Measured from its mounting face, this end piece of an 80 kg servo motor centres in a 130 mm machine bore and is held by four M12 screws on 215 or, from the machine's side, four M10 on 165, all at 45°. Behind the face it carries a 35 × 80 × 21 ball bearing that ends at 33.15 and is clamped by a ring with six M4 screws on 88, a 40 × 52 × 7 shaft seal in front of that, and a 116 mm brake on six M5 screws on 104; the motor body starts at 17, with a 176 bore 10 deep and M6 threads at (±78, ±57) and (±57, ±78). The bearing sees 2.35 kN from a belt, the motor's torque peaks at 150 Nm, coolant reaches the outside, and 400 are needed a year.

One casting has to line up machine, bearing and body, so A356 is gravity die-cast with 1° draft and the fits are then turned. The plate is 192 square and 17 thick, with corners cut 21, which still leaves 6.4 outside the M12 holes. Sixteen pockets in the mounting face, 11 and 7.5 deep, take out the thick sections.

The hub is 117.2 across at its end and widens toward the plate, so at least 18.6 mm of metal surrounds the 80 bore and takes the brake's screws and the clamp ring's threads. It ends at 33, which leaves the bearing 0.15 proud for the ring to grip. A 70 mm relief keeps the hub off the inner ring.

The spigot is 175.92, with a groove 1.6 deep for a 2 mm O-ring. The M10 threads are 16 deep and their drill points run on into the spigot's ring, so they stay blind. The M6 heads sink 3 below the face.

The part in FreeCAD (millimetres):

```python
"""Front flange."""

import math
import FreeCAD as App
import Part
from FreeCAD import Vector

FLANGE_W, FLANGE_CUT, FLANGE_CORNER_R, FLANGE_T = 192, 21, 6, 17
PILOT_D, PILOT_H = 130, 4
DISH_D, DISH_FLOOR_D, DISH_AT = 120, 116, 1.5
MOUNT_PCD, MOUNT_D, INNER_PCD = 215, 14, 165
RING_POCKET_R, RING_POCKET_DEPTH = (67, 84), 11
RIB_W, EJECTOR_D, EJECTOR_R = 4.5, 7, 75
BOSS_FLANK = [(45, 42.6), (75, 51)]
CORNER_POCKET = [(88.5, 66, 3), (70.5, 66, 4), (70.5, 53, 4), (76, 49, 6), (88.5, 26, 2.5)]
CORNER_POCKET_DEPTH, TIE_SEAT_AT = 7.5, 9
DRAFT, POCKET_DRAFT, POCKET_FLOOR_R = 1, 2, 1.5
TIE_SPOT = (78, 57)
SPARE_PCD, BRAKE_PCD, JACK_PCD = 85, 104, 108
INNER_THREAD_L = 16  # 1.6 d: bears an 8.8 screw at its full 48 Nm
BRAKE_SEAT_AT = 11
HUB_D, HUB_END_AT, LIP_D = 116, 33, 49
RELIEF_D, RELIEF_AT = 70, 11  # the hub and the cap touch only the outer ring
FRONT_SEAT_D = 176
SPIGOT_L = 9
SPIGOT_BORE = 154
SHIELD_PLAY = 0.08
LEAD_IN = 0.5
GROOVE_DEPTH = 1.6
GROOVE_W = 2.7
FRONT_BEARING = (35, 80, 21)
SEAL = (40, 52, 7)  # DIN 3760
SEAL_AT = 2
CAP_PCD = 88
CAP_NIP = 0.15
CAP_AT = HUB_END_AT + CAP_NIP
FRONT_BEARING_AT = CAP_AT - FRONT_BEARING[2]
PITCH = {2: 0.4, 2.5: 0.45, 3: 0.5, 4: 0.7, 5: 0.8, 6: 1, 8: 1.25, 10: 1.5, 40: 1.5}
TAP_DRILL = {2.5: 2.05, 3: 2.5, 4: 3.3, 5: 4.2, 6: 5, 8: 6.8, 10: 8.5}
CLEAR = {2: 2.4, 2.5: 2.9, 3: 3.4, 4: 4.5, 5: 5.5, 6: 6.6}
ORIGIN, X, Y, Z = Vector(0, 0, 0), Vector(1, 0, 0), Vector(0, 1, 0), Vector(0, 0, 1)


def polar(r, angle):
    return (r * math.cos(math.radians(angle)), r * math.sin(math.radians(angle)))


def ring_of(pcd, count, first=0):
    return [polar(pcd / 2, first + 360 * k / count) for k in range(count)]


def corners(w, h):
    return [(sx * w / 2, sy * h / 2) for sx, sy in ((1, 1), (-1, 1), (-1, -1), (1, -1))]


def front(z):
    return App.Placement(Vector(0, 0, z), App.Rotation(X, 180))


def rear(z):
    return App.Placement(Vector(0, 0, z), App.Rotation())


def sink(shape, table):
    """Cut like holes that go into one face: name, face, spots, d, depth and kind.

    kind: drill, flat (a counterbore) or tap (blind).
    """
    for name, face, spots, d, depth, kind in table:
        inwards = face.Rotation.multVec(Vector(0, 0, -1))
        tools = []
        for x, y in spots:
            mouth = face.multVec(Vector(x, y, 0))
            tools.append(Part.makeCylinder(d / 2, depth, mouth, inwards))
            if kind == "tap":
                tools.append(Part.makeCylinder(TAP_DRILL[d] / 2, depth + 1.6 * PITCH[d], mouth, inwards))
        for tool in tools:
            shape = shape.cut(tool)
    return shape


def chamfered(points):
    """A turned contour of (diameter, z), in which a third number is a chamfer at that corner."""
    out = []
    for k, (d, z, *size) in enumerate(points):
        for other in (points[k - 1], points[(k + 1) % len(points)]) if size else ():
            share = size[0] / math.hypot((other[0] - d) / 2, other[1] - z)
            out.append((d + (other[0] - d) * share, z + (other[1] - z) * share))
        if not size:
            out.append((d, z))
    return out


def outline(points):
    """The edges of a polygon in which a third number is a radius at that corner."""
    bends = []
    for k, (x, y, *r) in enumerate(points):
        corner = Vector(x, y, 0)
        if not r:
            bends.append((corner,))
            continue
        before, after = [
            (Vector(p[0], p[1], 0) - corner).normalize()
            for p in (points[k - 1], points[(k + 1) % len(points)])
        ]
        half = before.getAngle(after) / 2
        reach = r[0] / math.tan(half)
        middle = corner + (before + after).normalize() * (r[0] / math.sin(half) - r[0])
        bends.append((corner + before * reach, middle, corner + after * reach))
    edges = []
    for k, bend in enumerate(bends):
        edges.append(Part.LineSegment(bends[k - 1][-1], bend[0]).toShape())
        if len(bend) == 3:
            edges.append(Part.Arc(*bend).toShape())
    return edges


def revolved(points):
    """A solid of revolution from an outline of (radius, z)."""
    face = Part.Face(Part.Wire(outline(points)))
    return face.rotated(ORIGIN, X, 90).revolve(ORIGIN, Z, 360)


def turn(points):
    return revolved([(d / 2, z) for d, z in chamfered(points)])


def tapered(edges, z0, z1, angle):
    """A smooth counterclockwise outline as a solid that narrows upwards and has its true size at z = 0."""
    wires = []
    for z in (z0, z1):
        inset = z * math.tan(math.radians(angle))
        moved = []
        for edge in edges:
            first, last = edge.ParameterRange
            start, middle, end = [
                edge.valueAt(t) - edge.tangentAt(t).cross(Z) * inset + Vector(0, 0, z)
                for t in (first, (first + last) / 2, last)
            ]
            if isinstance(edge.Curve, Part.Circle):
                moved.append(Part.Arc(start, middle, end).toShape())
            else:
                moved.append(Part.LineSegment(start, end).toShape())
        wires.append(Part.Wire(moved))
    return Part.makeLoft(wires, True, True)


def tube(bore, d, z0, z1):
    return [(bore, z0), (d, z0), (d, z1), (bore, z1)]


def ring_groove(d, middle):
    """Root, both flanks and outside diameter of an O-ring's groove in a spigot."""
    return (d - 2 * GROOVE_DEPTH, middle - GROOVE_W / 2, middle + GROOVE_W / 2, d)


TIE_SPOTS = corners(2 * TIE_SPOT[0], 2 * TIE_SPOT[1]) + corners(2 * TIE_SPOT[1], 2 * TIE_SPOT[0])
FRONT_FIT = FRONT_SEAT_D - SHIELD_PLAY
FLANGE_GROOVE = ring_groove(FRONT_SEAT_D, FLANGE_T + SPIGOT_L / 2)
FLANGE_PILOT = [(DISH_D, -PILOT_H), (PILOT_D, -PILOT_H, LEAD_IN), (PILOT_D, 0)]
FLANGE_SPIGOT = [(FRONT_FIT, FLANGE_T), (FRONT_FIT, FLANGE_T + SPIGOT_L, 1), (SPIGOT_BORE, FLANGE_T + SPIGOT_L)]
FLANGE_MOAT = [(SPIGOT_BORE / 2, HUB_END_AT + 4), (SPIGOT_BORE / 2 - 2, FLANGE_T, 3), (HUB_D / 2 + 3, FLANGE_T, 3), (HUB_D / 2, HUB_END_AT + 4)]
FLANGE_BEARING_BORE = [(HUB_D, HUB_END_AT), (FRONT_BEARING[1], HUB_END_AT, LEAD_IN), (FRONT_BEARING[1], FRONT_BEARING_AT), (RELIEF_D, FRONT_BEARING_AT), (RELIEF_D, RELIEF_AT), (LIP_D, RELIEF_AT)]
FLANGE_SEAL_BORE = [(LIP_D, SEAL_AT + SEAL[2]), (SEAL[1], SEAL_AT + SEAL[2]), (SEAL[1], DISH_AT, LEAD_IN), (DISH_FLOOR_D, DISH_AT)]
FLANGE_HOLES = [
    ("mounting holes", front(0), ring_of(MOUNT_PCD, 4, 45), MOUNT_D, FLANGE_T, "drill"),
    ("inner mounting threads", front(0), ring_of(INNER_PCD, 4, 45), 10, INNER_THREAD_L, "tap"),
    ("tie screw holes", front(0), TIE_SPOTS, CLEAR[6], FLANGE_T, "drill"),
    ("tie screw seats", front(0), TIE_SPOTS, 11, TIE_SEAT_AT, "flat"),
    ("brake screw holes", front(DISH_AT), ring_of(BRAKE_PCD, 6), CLEAR[5], HUB_END_AT - DISH_AT, "drill"),
    ("brake screw seats", front(DISH_AT), ring_of(BRAKE_PCD, 6), 10, BRAKE_SEAT_AT - DISH_AT, "flat"),
    ("spare threads", front(DISH_AT), ring_of(SPARE_PCD, 4), 5, 7.5, "tap"),
    ("puller threads", front(DISH_AT), ring_of(JACK_PCD, 3, -90), 5, 10, "tap"),
]
CAP_SPOTS = ring_of(CAP_PCD, 6, 30)
FLANGE_REAR_HOLES = [("bearing cap threads", rear(HUB_END_AT), CAP_SPOTS, 4, 9.5, "tap")]


def flange_outline():
    a, b, r = FLANGE_W / 2, FLANGE_W / 2 - FLANGE_CUT, FLANGE_CORNER_R
    return outline([(a, b, r), (b, a, r), (-b, a, r), (-a, b, r), (-a, -b, r), (-b, -a, r), (b, -a, r), (a, -b, r)])


def arc(centre, start, end):
    """The shorter arc about centre from start to end."""
    middle = centre + (start + end - centre * 2).normalize() * (start - centre).Length
    return Part.Arc(start, middle, end).toShape()


def line(start, end):
    return Part.LineSegment(start, end).toShape()


def sector_outline():
    """A ring sector between rib and boss, with rounded corners and a notch around the ejector."""
    r = 2.5
    inner, outer = RING_POCKET_R
    ejector = Vector(EJECTOR_R + 0.5, 0, 0)

    # centres of the corner radii along the rib
    low = RIB_W / 2 + r
    notch = math.sqrt((EJECTOR_D / 2 + r) ** 2 - low**2)
    a = Vector(math.sqrt((inner + r) ** 2 - low**2), low, 0)
    b = Vector(ejector.x - notch, low, 0)
    c = Vector(ejector.x + notch, low, 0)
    d = Vector(math.sqrt((outer - r) ** 2 - low**2), low, 0)

    # centres of the corner radii along the boss
    p, q = [Vector(x, y, 0) for x, y in BOSS_FLANK]
    along = (q - p).normalize()
    inward = along.cross(Z)
    foot = inward * (p.dot(inward) + r)
    e = foot + along * math.sqrt((outer - r) ** 2 - foot.Length**2)
    f = foot + along * math.sqrt((inner + r) ** 2 - foot.Length**2)

    to_rib, to_boss = Vector(0, -r, 0), inward * -r
    share = EJECTOR_D / 2 / (EJECTOR_D / 2 + r)
    b_notch, c_notch = ejector + (b - ejector) * share, ejector + (c - ejector) * share
    a_ring, f_ring = a * (inner / a.Length), f * (inner / f.Length)
    d_ring, e_ring = d * (outer / d.Length), e * (outer / e.Length)
    return [
        arc(a, a_ring, a + to_rib),
        line(a + to_rib, b + to_rib),
        arc(b, b + to_rib, b_notch),
        arc(ejector, b_notch, c_notch),
        arc(c, c_notch, c + to_rib),
        line(c + to_rib, d + to_rib),
        arc(d, d + to_rib, d_ring),
        arc(ORIGIN, d_ring, e_ring),
        arc(e, e_ring, e + to_boss),
        line(e + to_boss, f + to_boss),
        arc(f, f + to_boss, f_ring),
        arc(ORIGIN, f_ring, a_ring),
    ]


def flange_pockets(start):
    """The sixteen cast pockets in the mounting face, from start in front of it."""
    pockets = []
    for edges, depth in ((sector_outline(), RING_POCKET_DEPTH), (outline(CORNER_POCKET), CORNER_POCKET_DEPTH)):
        pocket = tapered(edges, -start, depth, POCKET_DRAFT)
        floor = [e for e in pocket.Edges if e.CenterOfMass.z > depth - 0.01]
        pocket = pocket.makeFillet(POCKET_FLOOR_R, floor)
        pockets += [side.rotated(ORIGIN, Z, 90 * k) for side in (pocket, pocket.mirror(ORIGIN, Y)) for k in range(4)]
    return pockets


part = tapered(flange_outline(), 0, FLANGE_T, -DRAFT)
part = part.cut(Part.makeCylinder(PILOT_D / 2 - 1, FLANGE_T))
part = part.fuse(turn([*FLANGE_PILOT, (FRONT_FIT, 0), *FLANGE_SPIGOT, (SPIGOT_BORE - 10, FLANGE_T + SPIGOT_L), (SPIGOT_BORE - 10, HUB_END_AT), *FLANGE_BEARING_BORE, *FLANGE_SEAL_BORE])).removeSplitter()
part = part.cut(revolved(FLANGE_MOAT))
root, z0, z1, groove_d = FLANGE_GROOVE
part = part.cut(turn(tube(root, groove_d + 2, z0, z1)))
for pocket in flange_pockets(2):
    part = part.cut(pocket)
part = sink(part, FLANGE_HOLES + FLANGE_REAR_HOLES)

result = part.removeSplitter()
Part.show(result)
```
